The thumb starts each pipetting step with this key, which sits just below a round touch wheel on an instrument's handle. Take the wheel's centre on the handle's face as the datum. The wheel is 32 mm across. Room for the key reaches from a radius of 17.3 mm out to 25.4 mm and is 25.8 mm wide, with a floor 3.7 mm below the face that has a 6.3 mm hole, 21.3 mm below the centre. Under that hole a small switch ends in a head 2.4 mm square, whose top is 4.7 mm below the face; it closes after 0.3 mm with 3.5 N and would bottom at 1.1 mm. A hard thumb must not reach that bottom. 400 a year, wiped with ethanol.

Curving round the wheel gives the thumb the most surface in this room. The key is a piece of a ring between radii of 17.7 and 25 mm, 25 mm wide, which leaves 1.7 mm to the wheel and 0.4 mm to all edges of its room.

The body reaches 3 mm below the face. That leaves 0.7 mm to the floor: the switch closes at 0.3 mm, then the key lands, and a hard push goes into the floor before the switch bottoms at 1.1 mm. This order holds for a push over the stem. Near an end, the key tips on the switch's small head and that end lands first; the key then turns about it to close the switch. A thumb 5 mm off the middle needs up to 3.5 × 12.5 / 7.5 = 5.8 N, and at 10 mm up to 17.5 N. So the ends help a thumb to find the key, but the place to push is the middle. The key stands 1.8 mm proud, with its top edge rounded by 0.8 mm, so that a thumb finds it without looking.

A 5.5 mm stem passes through the floor with 0.4 mm all round. Its end has a 2.6 mm square socket, 1.8 mm deep, which takes the switch's head with 0.1 mm all round. Peelable silicone in that gap holds the key on, and lets it come off for repair.

PA12 powder printing makes ring, stem and socket in one piece without a mould; paint closes the surface for wiping.

The part in FreeCAD (millimetres):

```python
"""Run key."""

import FreeCAD as App
import Part
from FreeCAD import Vector

KEY_TACT, TACT_H, TACT_SOCKET = (6, 2.4), 7.3, 1.8  # body and square head of the handle's tactile switches
RUN_KEY_R = (17.7, 25)
RUN_KEY_W = 25
RUN_KEY_DEPTH = 3
HANDLE_BOARD_DEPTH = 12
KEY_VS, KEY_STEM_D = (0, -21.3, -40.5), 5.5  # OK, run and eject switches
KEY_FOOT = TACT_H - TACT_SOCKET - HANDLE_BOARD_DEPTH


def key_socket(v):
    """Takes the square head of a switch."""
    side = KEY_TACT[1] + 0.2
    return Part.makeBox(side, side, TACT_SOCKET, Vector(-side / 2, v - side / 2, KEY_FOOT))


top = 1.8
height = RUN_KEY_DEPTH + top
base = Vector(0, 0, -RUN_KEY_DEPTH)

# Ring segment with rounded corners
ring = Part.makeCylinder(RUN_KEY_R[1], height, base).cut(Part.makeCylinder(RUN_KEY_R[0], height, base))
key = ring.common(Part.makeBox(RUN_KEY_W, 30, height, Vector(-RUN_KEY_W / 2, -30, -RUN_KEY_DEPTH))).Solids[0]
key = key.makeFillet(1, [e for e in key.Edges if e.BoundBox.ZLength > height / 2])

# Rounded top rim
key = key.makeFillet(0.8, [e for e in key.Edges if abs(e.CenterOfMass.z - top) < 1e-4])

# Stem down to the switch
key = key.fuse(Part.makeCylinder(KEY_STEM_D / 2, -KEY_FOOT, Vector(0, KEY_VS[1], KEY_FOOT))).removeSplitter()
key = key.cut(key_socket(KEY_VS[1]))

result = key
Part.show(result)
```
